In a telescopic lifting mast each stage runs on pairs of plastic rollers, and this part carries one pair and swings so that both share the load. It turns, greased, on a fixed pivot with a 27.94 mm journal 5.8 mm long under a 31.6 mm head 2 mm thick; the pivot stands in the middle of a track 38 mm wide, 48 mm from the column's end, which the rollers must not pass. The rollers are 37.4 mm in diameter, run on a line 6 mm to one side of the pivot, and sit on studs with M10 × 1 threads 7.5 mm long. The pivot presses with up to 3.8 kN across the track, in site dust. Of the 2,700 needed a year, 300 serve without rollers as plain stops.

Wide roller spacing shares the load best, since friction on the pivot then shifts less of it from one roller to the other, and the column's end limits it. With studs 58 mm apart a roller reaches 29 + 18.7 = 47.7 mm from the pivot, just inside the 48 mm.

Thickness follows from the pivot and the studs. A 28 mm bore with a 32 mm sink, 2.3 mm deep, leaves 5.7 mm on the journal, so the part swings with 0.1 mm of end play and the head stays below the face. Together that makes 8 mm, which also takes the 7.5 mm stud threads.

The eye is 36 mm across and clears the track by 1 mm a side. Only 4 mm of metal is left round the bore, so I check there: 1.9 kN × 29 mm = 55 N m gives about 70 MPa, far below the 355 MPa of S355.

The outline is laser-cut. The eye is then bored and sunk on the mill, and the stud holes are tapped in a jig.

The model, in build123d:

```python
"""Rocker."""

from build123d import *

COLUMN_PITCH = 57
COLUMN_LIP = 5
TRACK_W = 38
SHOULDER_Y = COLUMN_LIP + TRACK_W
COLUMN_DEPTH = SHOULDER_Y + COLUMN_PITCH - 1
STUD_M = 10
ROCKER_SPAN, ROCKER_W, ROCKER_T, ROCKER_EYE = 58, 22, 8, 36  # two rollers share 3.8 kN at the rated load and full height, and press their track with 91 MPa
ROCKER_BORE = 28
ROCKER_SINK = (32, 2.3)
UPPER_GUIDE_Y = COLUMN_PITCH + COLUMN_LIP + TRACK_W / 2
LOWER_GUIDE_Y = COLUMN_DEPTH - COLUMN_LIP - TRACK_W / 2 - COLUMN_PITCH
ROCKER_OFFSET = UPPER_GUIDE_Y - COLUMN_PITCH - LOWER_GUIDE_Y  # a rocker's eye lies in the middle of its own column's track, its rollers in the other's
SIDES = (-1, 1)
CUT = Mode.SUBTRACT


def circles(d, centres):
    with Locations(*centres):
        Circle(d / 2, mode=CUT)


ROCKER_ENDS = [(s * ROCKER_SPAN / 2, ROCKER_OFFSET) for s in SIDES]

with BuildPart() as rocker:
    with BuildSketch():
        Circle(ROCKER_EYE / 2)
        with Locations((0, ROCKER_OFFSET)):
            SlotCenterToCenter(ROCKER_SPAN, ROCKER_W)
        circles(STUD_M, ROCKER_ENDS)
    extrude(amount=ROCKER_T)
    with Locations((0, 0, ROCKER_T)):
        CounterBoreHole(ROCKER_BORE / 2, ROCKER_SINK[0] / 2, ROCKER_SINK[1])

result = rocker.part
```
